Inside a robot's housing, about 4 kg of electronics needs a floor above the drives. With x from the housing's front, y from its centre line and heights from this part's underside, side frames stand at y ±286 with M4 threads at x 205 and 285, 19 up. The rear cover's inner face is at x 333, its corners rounded by about 20 mm; it needs M4 threads at y 0 and ±180, 19 up. The shelf carries a computer (feet 70 x 122 round 255, -208), a board (110 x 110 round 250, -78) and a mounting rail (screws at x 255, y -9 and 273). Cables to the arms pass through glands in 25.5 mm holes at x 161, y ±145. Batteries fill the space up to x 137.5. Two are built a year.

A flat 3 mm sheet, 155 mm deep and 572 mm long, would sag about 4 mm under 40 N. So I fold the edges up by 28 mm: the rear flange stiffens the span and holds the cover, and the side flanges screw to the frames. The space between the frames is 572 mm, and in a shelf of just that width a fold a few tenths out would jam it. So the shelf is 571.4 mm wide, which leaves 0.3 mm on each side for the screws to draw up.

It is laser-cut and folded from 5052-H32, which bends without cracking at a 4 mm inside radius, and stays uncoated inside the housing. The rear flange stops at y ±272 and the side flanges at x 297, clear of the cover's round corners.

The front edge lies at x 178, which leaves a way for cables behind the batteries. Only two tabs, 40 mm wide, reach forward to x 142 for the glands. Clinch nuts take the computer, the rail and the cover, and pressed standoffs the board, since 3 mm of aluminium is thin for threads.

The part in CadQuery (millimetres):

```python
"""Shelf. z counts from the floor that the robot stands on; the shelf's underside lies at z = 376."""

import cadquery as cq

HALF_WIDTH = 300
HOOD_X = 335
PANEL_T = 2
TRAY_T, TRAY_R = 3, 4  # sheet thickness, inside bend radius
INSIDE = HALF_WIDTH - PANEL_T
PANEL_SCREW_Y = (-180, 0, 180)
FRAME_T = 12
FRAME_X = (78, 305)
LID_REAR = (272, 493)
SHELF_X, SHELF_Z, SHELF_RIM, SHELF_SCREW_X = 178, 376, 28, (205, 285)
SHELF_TAB = (142, 20)  # tabs for the arms' cable glands: front edge, half width
SHELF_GAP = 0.3  # to each side frame, so that the folded sheet goes in; the screws draw it up
SHELF_TOP = SHELF_Z + TRAY_T
SHELF_SCREW_Z = SHELF_Z + 19
ARM_Y = 95
WIDTH_STROKE = 100
ARM_CABLE_X = 161
GLAND_HOLE = 25.5
COMPUTER_AT = (255, -208)
COMPUTER_PITCH = (70, 122)
POWER_PITCH = (110, 110)
POWER_AT = (250, -78)
DIN_X = 255
DIN_SCREW_Y = (-9, 273)
CLEAR = {3: 3.4, 4: 4.5, 5: 5.5, 6: 6.6, 8: 9}
CLINCH_HOLE = 5.4
STANDOFF_HOLE = 4.2
SIDES = (-1, 1)


def block(x0, x1, half_width, z0, z1):
    """A block from x0 to x1 and z0 to z1, centred on y = 0."""
    return cq.Workplane("XY", origin=(x0, -half_width, z0)).box(x1 - x0, 2 * half_width, z1 - z0, centered=False)


SHELF_GLANDS = [(ARM_CABLE_X, s * (ARM_Y + WIDTH_STROKE / 2)) for s in SIDES]

half, rear, rim = INSIDE - FRAME_T - SHELF_GAP, HOOD_X - PANEL_T, SHELF_Z + SHELF_RIM
front_end = FRAME_X[1] - 8

# sheet with a rim at each side
sides = (
    block(SHELF_X, front_end, half, SHELF_Z, rim)
    .edges("|X and <Z")
    .fillet(TRAY_R + TRAY_T)
    .cut(block(SHELF_X, front_end, half - TRAY_T, SHELF_TOP, rim).edges("|X and <Z").fillet(TRAY_R))
)

# sheet with a rim at the rear
back = (
    block(SHELF_X, rear, LID_REAR[0], SHELF_Z, rim)
    .edges("|Y and <Z and >X")
    .fillet(TRAY_R + TRAY_T)
    .cut(block(SHELF_X, rear - TRAY_T, LID_REAR[0], SHELF_TOP, rim).edges("|Y and <Z and >X").fillet(TRAY_R))
)

# tabs for the cable glands
tab_length = SHELF_X + 10 - SHELF_TAB[0]
tabs = (
    cq.Workplane("XY", origin=(SHELF_TAB[0] + tab_length / 2, 0, SHELF_Z))
    .pushPoints([(0, y) for _, y in SHELF_GLANDS])
    .rect(tab_length, 2 * SHELF_TAB[1])
    .extrude(TRAY_T)
    .edges("|Z")
    .fillet(6)
)

# holes
side_screws = (
    cq.Workplane("XZ", origin=(0, half, 0))
    .pushPoints([(x, SHELF_SCREW_Z) for x in SHELF_SCREW_X])
    .circle(CLEAR[4] / 2)
    .extrude(2 * half)
)
panel_screws = (
    cq.Workplane("YZ", origin=(rear, 0, 0))
    .pushPoints([(y, SHELF_SCREW_Z) for y in PANEL_SCREW_Y])
    .circle(CLINCH_HOLE / 2)
    .extrude(-TRAY_T)
)
glands = (
    cq.Workplane("XY", origin=(0, 0, SHELF_Z))
    .pushPoints(SHELF_GLANDS)
    .circle(GLAND_HOLE / 2)
    .extrude(TRAY_T)
)
computer_nuts = (
    cq.Workplane("XY", origin=(*COMPUTER_AT, SHELF_Z))
    .rarray(*COMPUTER_PITCH, 2, 2)
    .circle(CLINCH_HOLE / 2)
    .extrude(TRAY_T)
)
din_nuts = (
    cq.Workplane("XY", origin=(0, 0, SHELF_Z))
    .pushPoints([(DIN_X, y) for y in DIN_SCREW_Y])
    .circle(CLINCH_HOLE / 2)
    .extrude(TRAY_T)
)
power_standoffs = (
    cq.Workplane("XY", origin=(*POWER_AT, SHELF_Z))
    .rarray(*POWER_PITCH, 2, 2)
    .circle(STANDOFF_HOLE / 2)
    .extrude(TRAY_T)
)

result = (
    sides.union(back)
    .union(tabs)
    .cut(side_screws)
    .cut(glands)
    .cut(panel_screws)
    .cut(computer_nuts)
    .cut(din_nuts)
    .cut(power_standoffs)
)
```
